A cable harness enters a robot's elbow and loops from there into the turning forearm. It needs a fixed point before the loop, or the twist works back into the next joint.

- Two M4 screws, 18 mm apart, already clamp a motor bracket nearby. No other threads are free.
- With the midpoint between those screws as origin and x along their line, the harness must be held at (14, 35). It runs parallel to x there, about 7 mm above the level of the bracket's surface. The bracket itself ends 15 mm from the screws' line; beyond it, about 5.5 mm is free below that level.
- The bracket is shifted up to 1.5 mm under its screws to tighten a belt; the harness must not move with it.
- It is fastened with an ordinary cable tie up to 2.4 mm wide.
- Allow a pull of 10 N in any direction.
- Closed, dry housing. 600 a year.

The only threads lie 35 mm from where the harness must be held, so the part is a flat arm: 1.52 mm DC01 sheet, laser cut, deburred so that it can't cut the tie, and zinc plated.

It lies on the bracket under the same two screws. Its holes are round, 4.5 mm, while the bracket moves beneath it, so tightening the belt leaves the harness where it is.

The arm is 14 mm wide at its end. A 10 N pull square to the sheet gives at most 10 × 35 / (14 × 1.52² / 6) = 65 MPa, well within mild steel.

At the tip are two slots, 7 × 2.5 mm and 8 mm apart. The tie goes down one and up the other, round the 5.5 mm bar between them, and can't slide off. The inner corner of the arm has a 10 mm radius.

CAD program (build123d, mm):

```python
"""Elbow tie plate. Lies on the motor bracket with its z = 0 face; the harness is tied to the bar between its two slots.

The midpoint between the screws, the brief's origin, lies at (0, 7) here.
"""

import math
from collections import namedtuple
from build123d import *

Round = namedtuple("Round", "x y r")
Flat = namedtuple("Flat", "name way level high view")
Groove = namedtuple("Groove", "name way top depth d width sweep")  # round the y axis; d: its middle line
Slot = namedtuple("Slot", "name way top depth width ends")


def circle_of(pcd, angles, centre=(0, 0)):
    """Spots on a bolt circle: so many at even steps, or at the angles listed."""
    angles = [360 * k / angles for k in range(angles)] if isinstance(angles, int) else angles
    return [(centre[0] + pcd / 2 * math.cos(math.radians(a)), centre[1] + pcd / 2 * math.sin(math.radians(a))) for a in angles]


LEAD_IN = 0.5
PITCH = {3: 0.5, 4: 0.7, 5: 0.8, 6: 1, 8: 1.25, 10: 1, 12: 1}
CLEAR = {3: 3.4, 4: 4.5, 5: 5.5, 8: 9}
THIN_SHEET = 1.52
BRACKET_SCREWS = [(-9, 7), (9, 7)]
ELBOW_TIE = (14, 42)


def side(y):
    """The plane at y in which side views are drawn: its x and y are the part's x and z."""
    return Plane.XZ.offset(-y)


def tangents(rings):
    """The straight runs, as pairs of points, from each (centre, radius) to the next."""
    runs = []
    for (a, ra), (b, rb) in zip(rings, rings[1:] + rings[:1]):
        turn = math.atan2((b - a).Y, (b - a).X) - math.acos((ra - rb) / (b - a).length)
        out = Vector(math.cos(turn), math.sin(turn))
        runs.append((a + out * ra, b + out * rb))
    return runs


def outline(view, inset=0.0):
    """The closed wire of a view, inset from it."""
    runs, rings = tangents([(Vector(c[:2]), c.r if isinstance(c, Round) else 0) for c in view]), []
    for c, before, after in zip(view, runs[-1:] + runs, runs):
        centre, r = Vector(c[:2]), c[2]
        if not isinstance(c, Round):
            u, v = ((b - a).normalized() for a, b in (before, after))
            centre, r = centre + (v - u) * r / abs(u.cross(v).Z), math.copysign(r, u.cross(v).Z)
        rings.append((centre, r - inset))
    runs, edges = tangents(rings), []
    for (a, b), (c, _) in zip(runs, runs[1:] + runs[:1]):
        edges += [Edge.make_line(a, b), Edge.make_tangent_arc(b, b - a, c)]
    return Wire(edges)


def direction(way):
    return Vector(*((way[1] == a) * (1 if way[0] == "+" else -1) for a in "XYZ"))


def point(way, level, spot):
    values = list(spot[:2])
    values.insert("XYZ".index(way[1]), level)
    return Vector(*values)


def tap_drill(cut):
    """Diameter and depth of the hole that a thread is tapped in."""
    return cut.d - PITCH[cut.d], cut.depth + {"tap": 2.5, "tap flat": 1.7, "tap through": 0}[cut.how] * PITCH[cut.d]


def groove_plan(cut):
    with BuildSketch() as plan:
        if isinstance(cut, Slot):
            SlotCenterPoint((Vector(cut.ends[0]) + Vector(cut.ends[1])) / 2, cut.ends[1], cut.width)
        elif cut.sweep == 360:
            Circle((cut.d + cut.width) / 2)
            Circle((cut.d - cut.width) / 2, mode=Mode.SUBTRACT)
        else:
            SlotArc(Edge.make_three_point_arc(*circle_of(cut.d, (-cut.sweep / 2, 0, cut.sweep / 2))), cut.width)
    return plan.face()


def level_plane(way, level):
    """The plane at a level of an axis, in which spots and views are drawn."""
    return {"X": Plane.YZ.offset(level), "Y": side(level), "Z": Plane.XY.offset(level)}[way[1]]


def cutters(cut):
    """What a machined feature takes away."""
    out = direction(cut.way)
    if isinstance(cut, Flat):
        return [Solid.extrude(Face(level_plane(cut.way, cut.level) * outline(cut.view)), out * cut.high)]
    if isinstance(cut, (Groove, Slot)):
        return [Solid.extrude(level_plane(cut.way, cut.top) * groove_plan(cut), out * -cut.depth)]
    if cut.how == "spigot":
        return [Plane(point(cut.way, cut.top, s), z_dir=out) * ring(cut.d, cut.d + 8, -cut.depth, 0.1) for s in cut.spots]
    r = cut.d / 2
    if cut.how == "bore":
        section = [(r + LEAD_IN + 0.1, 0.1), (r, -LEAD_IN), (r, -cut.depth)]
    elif cut.how == "sink":
        section = [(r + 0.1, 0.1), (r - cut.depth, -cut.depth)]
    else:
        section = [(r, 0.1), (r, -cut.depth)]
    tip = -cut.depth
    if cut.how in ("tap", "tap flat"):
        d, depth = tap_drill(cut)
        section, tip = section + [(d / 2, -cut.depth), (d / 2, -depth)], -depth - 0.3 * d * (cut.how == "tap")
    elif cut.how == "ream":
        section, tip = section + [(r - 0.1, -cut.depth), (r - 0.1, -cut.depth - 0.6)], -cut.depth - 0.6 - 0.6 * (r - 0.1)
    tool = Solid.revolve(Face(Wire.make_polygon([(x, 0, z) for x, z in [(0, 0.1), *section, (0, tip)]])), 360, Axis.Z)
    return [Plane(point(cut.way, cut.top, s), z_dir=out) * tool for s in cut.spots]


def machine(cuts):
    """Takes machined features off the part being built, one after the other."""
    for cut in cuts:
        add(cutters(cut), mode=Mode.SUBTRACT)


def turned(section):
    """A body of revolution about z from its half section of (diameter, z)."""
    with BuildPart() as body:
        with BuildSketch(Plane.XZ):
            Polygon(*[(d / 2, z) for d, z in section], align=None)
        revolve(axis=Axis.Z)
    return body.part


def ring(bore, outside, z0, z1):
    return turned([(bore, z0), (outside, z0), (outside, z1), (bore, z1)])


def sheet_piece(blank, thickness, cuts=()):
    with BuildPart() as piece:
        extrude(blank, amount=thickness, dir=(0, 0, 1))
        machine(cuts)
    return piece.part


TIE_VIEW = [(-14, 3, 3), (14, 3, 3), *((ELBOW_TIE[0] + x, ELBOW_TIE[1] + 8, 3) for x in (7, -7)), (0, 22, 10), (-14, 12, 3)]

with BuildSketch() as blank:
    add(Face(outline(TIE_VIEW)))
    with Locations(*BRACKET_SCREWS):
        Circle(CLEAR[4] / 2, mode=Mode.SUBTRACT)
    with Locations(ELBOW_TIE), GridLocations(0, 8, 1, 2):
        SlotOverall(7, 2.5, mode=Mode.SUBTRACT)

result = sheet_piece(blank.sketch, THIN_SHEET)
```
